A player turns this knob to set how wide the launcher sweeps; it then has to stay where it was left. Measure from the top of the dial below it.

The knob sits on a 6 mm spindle that ends 12.7 mm up, with an M3 thread in its end. The top 7 mm of the spindle has a flat, 2.5 mm from the axis. Between dial and knob lies a washer, 20 mm across and 1.5 mm thick, and on it four disc springs, 18 mm across. They give the holding friction, 126 N when the washer and springs together stand 4.3 mm high. The knob must set that height.

Turning takes about 0.2 N m. The dial's scale starts 15 mm from the axis and must stay visible; the knob also needs a pointer. Sweaty hands, indoor halls, 3,000 a year.

The knob has to seat firmly on the spindle's end, because that seat sets the springs' height. Aluminium holds the seat and its threads without creeping under 126 N, and at this volume a turned piece needs no mould. Anodising protects it from sweat.

The 6 mm bore is 12 mm deep. A countersunk M3 screw through the top draws the knob down onto the spindle, so its foot stands 0.7 mm above the dial. A recess 21 mm across and 3.6 mm deep takes the springs and leaves them at 4.3 mm. An M4 set screw, 8 mm above the foot, bears on the flat; its hole is the pointer.

The outside is 27 mm, which clears the scale by 1.5 mm. At 0.2 N m the fingers push with about 15 N, so six flutes, 1 mm deep, are milled for grip. They stop 6 mm above the foot, clear of the 3 mm wall round the recess.

CAD program (CadQuery, mm):

```python
"""Sweep knob. Its foot lies on z = 0, 0.7 mm above the dial's top; DIAL_Z and SWEEP_KNOB_Z are heights above the floor."""

import cadquery as cq

SET_D = 4  # tapped; drawn at its thread's diameter
SUNK_SEAT = 6.8
SHAFT_D = 6
DIAL_Z = (886.3, 891)
KNOB_GAP = 0.7
KNOB_BORE = 12
KNOB_SET_Z = 8
DISC_HIGH, DISCS, DISC_WASHER = 0.7, 4, 1.5  # under the knob, in series: springs DIN 2093 18 x 6.2 x 0.4, 1 high when free
KNOB_ROOM_D, KNOB_ROOM = 21, DISC_WASHER + DISCS * DISC_HIGH - KNOB_GAP
SWEEP_KNOB_D, SWEEP_KNOB_Z = 27, (DIAL_Z[1] + KNOB_GAP, 910)

SWEEP_KNOB_LENGTH = SWEEP_KNOB_Z[1] - SWEEP_KNOB_Z[0]
KNOB_FLUTES, FLUTE_D, FLUTE_DEPTH, FLUTE_FOOT = 6, 6.35, 1, 6

d = SWEEP_KNOB_D
length = SWEEP_KNOB_LENGTH

flutes = (
    cq.Workplane("XY", origin=(0, 0, FLUTE_FOOT))
    .polarArray(d / 2 + FLUTE_D / 2 - FLUTE_DEPTH, 0, 360, KNOB_FLUTES)
    .circle(FLUTE_D / 2)
    .extrude(length - FLUTE_FOOT)
)

# For the set screw
set_hole = cq.Workplane("XZ", origin=(0, 0, KNOB_SET_Z)).circle(SET_D / 2).extrude(d / 2 + 1)

knob = (
    cq.Workplane("XY")
    .circle(d / 2)
    .extrude(length)
    .faces("<Z").edges().chamfer(0.4)
    .faces(">Z").edges().chamfer(1)
    .faces("<Z").workplane(origin=(0, 0, 0)).hole(KNOB_ROOM_D, KNOB_ROOM)
    .faces("<Z").workplane(origin=(0, 0, 0)).hole(SHAFT_D, KNOB_BORE)
    # for the screw that draws the knob onto its shaft's end and so loads the disc springs
    .faces(">Z").workplane(origin=(0, 0, 0)).cskHole(3.4, SUNK_SEAT, 90, length - KNOB_BORE + 2)
    .cut(flutes)
    .cut(set_hole)
)

result = knob
```
